A pull switch sits inside a lamp's wooden base, with its threaded neck pointing down through the rim. A visible nut has to hold it there and let the chain out neatly.
- The neck is M8 × 0.75 and stands 4.5 mm out of the nut's seat.
- The seat is a round recess in the wood, 12 across and 0.5 deep.
- A bead chain with 3.2 mm beads runs through the middle and must slide freely at each pull.
- Tugs on the chain go into the wood through the switch's case, so the nut only keeps the switch from being pushed up or rattling.
- The neck's end should be hidden from below.
- Fingers tighten it; dry room; 2,000 a year.

With no tug to carry, this can be a slim cap, turned from free-cutting brass and lacquered. It is 11 across, to drop in the 12 recess, and 9 long, with a 1 mm radius on the lower edge.

The M8 × 0.75 thread runs 6 deep. The neck fills 4.5 of it, six turns, so the cap seats on the wood before the neck reaches the end of the thread. The bore goes on to 7.5 to give the tap room.

Below that a 1.5 end wall hides the neck, and a 3.5 hole through it guides the 3.2 beads with 0.15 a side. A groove, 1 wide and 0.4 deep, runs round the outside 3 below the seat. It leaves 1.1 of brass outside the thread.

CAD program (CadQuery, mm):

```python
"""Switch nut."""

import cadquery as cq

CAP_D, CAP_L, CAP_EDGE, GROOVE_AT, GROOVE_W, GROOVE_DEPTH = 11, 9, 1, 3, 1, 0.4
SWITCH_THREAD = 8
SWITCH_PITCH = 0.75
CAP_TAP = 6
CAP_BORE = 7.5
CHAIN_HOLE = 3.5

groove = (
    cq.Workplane("XY", origin=(0, 0, -GROOVE_AT))
    .circle(CAP_D / 2)
    .circle(CAP_D / 2 - GROOVE_DEPTH)
    .extrude(-GROOVE_W)
)

nut = (
    cq.Workplane("XY")
    .circle(CAP_D / 2)
    .extrude(-CAP_L)
    .faces("<Z")
    .edges()
    .fillet(CAP_EDGE)
    .cut(groove)
    .faces(">Z")
    .workplane(origin=(0, 0, 0))
    .cboreHole(CHAIN_HOLE, SWITCH_THREAD - SWITCH_PITCH, CAP_BORE)
    .faces(">Z")
    .workplane(origin=(0, 0, 0))
    .hole(SWITCH_THREAD, CAP_TAP)
)

result = nut
```
